Nine steel pistons of 14.5 mm slide in this barrel, on a 60 mm circle, while a shaft turns it at 3,000 rpm against a fixed bronze valve plate with 5 mm wide slots on a 58 mm circle. Taking the plate's face as datum, the piston ends travel between 27.5 and 8.5 mm from it, the piston balls lie about a plane at 68 mm, and the shaft's 24-tooth, module 1 spline runs from 50 to 81 mm; a 33 mm spring, 34.5 mm long under 390 N, must press the barrel on the plate and, through three 2 mm pins on a 27.2 mm circle, push a guide away from it; the guide is a cup of 35.5 mm bore round the barrel's front end, its floor at 75 mm and its rim at 65 mm. Each bore sees 270 bar and a side force of 1.4 kN at the ball, in oil, inside a case 103 mm wide; the yearly need is 1,500.

Steel pistons and a bronze plate both rub on this part, so I choose ductile iron GJS-600, turned, drilled, reamed, broached and, for windows and undercuts, milled, then nitrided and lapped on its end face.

At 84 mm diameter there are 6.0 mm between bores. The thinnest outer wall, 4.2 mm, is at the undercuts: 27 MPa x 7.8 / 4.2 = 50 MPa mean. The undercuts let reamer and piston run out, and the floor stays 2 mm beyond the piston's end.

Each bore opens to the plate through a window of 70 mm², less than the bore's 165 mm², so oil pressure on the floor presses the barrel onto the plate.

A slim hub carries the spline forward round the plane of the balls, where the side forces act. The spring sits in a 35 mm chamber behind a circlip. Three spline teeth give way to grooves, which trap the pins.

The part in CadQuery (millimetres):

```python
"""Barrel. Z runs toward the valve plate, whose face is at z = 126 (PLATE_Z)."""

import math
import cadquery as cq

FILM = 0.03  # oil film of a running fit
BREAK = 0.4
CLIP_BORE = 35
CLIP_GROOVE = 37
CLIP_SLOT = 1.6
PISTONS = 9
PISTON_D = 14.5
PITCH_R = 30
SHAFT_SPLINE = dict(teeth=24, module=1, angle=25, root=21.5, tip=26, play=-0.1)
HUB_SPLINE = dict(teeth=24, module=1, angle=25, root=23, tip=26.4, play=0.08)
HUB_D, HUB_Z, HUB_END, HUB_RELIEF = 35, 53, 67, 27  # the barrel bears on its spline in the plane of the piston balls
BARREL_D, BARREL_Z, CHAMBER_Z, BARREL_CLIP_Z, PLATE_Z = 84, 70, 79, 121, 126
CYLINDER_L, UNDERCUT = 49.5, (15.6, 3.5)  # reamer and piston run out into the undercut
PIN_R = 13.6
PIN_ANGLES = (7.5, 127.5, 247.5)
PIN_GROOVE = 2.1
TOOTH_GAP = 3.2
KIDNEY_R = 29
KIDNEY_W = 5
WINDOW_ARC = 10
WINDOW_DEPTH = 7
ANGLES = [90 + 360 / PISTONS * k for k in range(PISTONS)]


def polar(r, angle):
    return r * math.cos(math.radians(angle)), r * math.sin(math.radians(angle))


def kidney(start, end, width, z, depth):
    inner, outer = KIDNEY_R - width / 2, KIDNEY_R + width / 2
    middle = (start + end) / 2
    (sx, sy), (ex, ey) = polar(KIDNEY_R, start), polar(KIDNEY_R, end)
    (sdx, sdy), (edx, edy) = polar(width / 2, start - 90), polar(width / 2, end + 90)
    return (
        cq.Workplane("XY", origin=(0, 0, z))
        .moveTo(*polar(outer, start))
        .threePointArc(polar(outer, middle), polar(outer, end))
        .threePointArc((ex + edx, ey + edy), polar(inner, end))
        .threePointArc(polar(inner, middle), polar(inner, start))
        .threePointArc((sx + sdx, sy + sdy), polar(outer, start))
        .close()
        .extrude(depth)
    )


def tooth_thickness(d, teeth, module, angle, play, **_):
    pressure = math.radians(angle)
    local = math.acos(min(teeth * module * math.cos(pressure) / d, 1))
    return d * ((math.pi / 2 + play / module) / teeth + math.tan(pressure) - pressure - math.tan(local) + local)


def spline_points(teeth, root, tip, **form):
    """Eight points a tooth round an involute spline."""
    flank = [(d / 2, math.degrees(tooth_thickness(d, teeth, **form) / d)) for d in (root, (root + tip) / 2, tip)]
    tooth = [(r, -a) for r, a in flank] + [(tip / 2, 0)] + flank[::-1] + [(root / 2, 180 / teeth)]
    return [polar(r, 180 + a + 360 / teeth * k) for k in range(teeth) for r, a in tooth]


def splined(spline, start, end):
    points = spline_points(**spline)
    section = cq.Workplane("XY", origin=(0, 0, start)).moveTo(*points[-2])
    for k in range(0, len(points), 2):
        section = section.threePointArc(points[k - 1], points[k])
    return section.close().extrude(end - start)


BARREL_END = PLATE_Z - FILM
SPLINE_MOUTH = (HUB_SPLINE["root"], 1)

barrel = (
    cq.Workplane("XZ")
    .moveTo(0, HUB_Z)
    .lineTo(HUB_D / 2 - 0.5, HUB_Z)
    .lineTo(HUB_D / 2, HUB_Z + 0.5)
    .lineTo(HUB_D / 2, BARREL_Z - 3)
    .threePointArc(
        (HUB_D / 2 + 3 - 3 * math.sqrt(0.5), BARREL_Z - 3 + 3 * math.sqrt(0.5)),
        (HUB_D / 2 + 3, BARREL_Z),
    )
    .lineTo(BARREL_D / 2 - 1, BARREL_Z)
    .lineTo(BARREL_D / 2, BARREL_Z + 1)
    .lineTo(BARREL_D / 2, BARREL_END - 0.5)
    .lineTo(BARREL_D / 2 - 0.5, BARREL_END)
    .lineTo(CLIP_BORE / 2, BARREL_END)
    .lineTo(CLIP_BORE / 2, CHAMBER_Z)
    .lineTo(HUB_RELIEF / 2, CHAMBER_Z)
    .lineTo(HUB_RELIEF / 2, HUB_END)
    .lineTo(0, HUB_END)
    .close()
    .revolve(360, (0, 0, 0), (0, 1, 0))
)

clip_groove = cq.Workplane("XY", origin=(0, 0, BARREL_CLIP_Z)).circle(CLIP_GROOVE / 2).extrude(-CLIP_SLOT)
barrel = barrel.cut(clip_groove)

mouth_d, mouth_size = SPLINE_MOUTH
spline_mouth = cq.Solid.makeCone(
    mouth_d / 2 + mouth_size, mouth_d / 2 - mouth_size, 2 * mouth_size, cq.Vector(0, 0, HUB_Z)
)
barrel = barrel.cut(cq.Workplane(obj=spline_mouth)).cut(splined(HUB_SPLINE, HUB_Z, HUB_END))

pin_grooves = (
    cq.Workplane("XY", origin=(0, 0, HUB_Z))
    .polarArray(PIN_R, PIN_ANGLES[0], 360, len(PIN_ANGLES))
    .circle(PIN_GROOVE / 2)
    .extrude(CHAMBER_Z - HUB_Z)
)
tooth_gaps = (
    cq.Workplane("XY", origin=(0, 0, HUB_Z))
    .polarArray(SHAFT_SPLINE["tip"] / 2 - TOOTH_GAP / 2, PIN_ANGLES[0], 360, len(PIN_ANGLES))
    .rect(TOOTH_GAP, TOOTH_GAP)
    .extrude(CHAMBER_Z - HUB_Z)
)
barrel = barrel.cut(pin_grooves).cut(tooth_gaps)

undercut_d, undercut_l = UNDERCUT
cylinder = (
    cq.Workplane("XZ")
    .polyline([
        (0, 0),
        (PISTON_D / 2 + BREAK, 0),
        (PISTON_D / 2, BREAK),
        (PISTON_D / 2, CYLINDER_L - undercut_l),
        (undercut_d / 2, CYLINDER_L - undercut_l),
        (undercut_d / 2, CYLINDER_L),
        (0, CYLINDER_L),
    ])
    .close()
    .revolve(360, (0, 0, 0), (0, 1, 0))
)
for angle in ANGLES:
    barrel = barrel.cut(cylinder.translate((*polar(PITCH_R, angle), BARREL_Z)))
    barrel = barrel.cut(kidney(angle - WINDOW_ARC, angle + WINDOW_ARC, KIDNEY_W, PLATE_Z, -WINDOW_DEPTH))

result = barrel
```
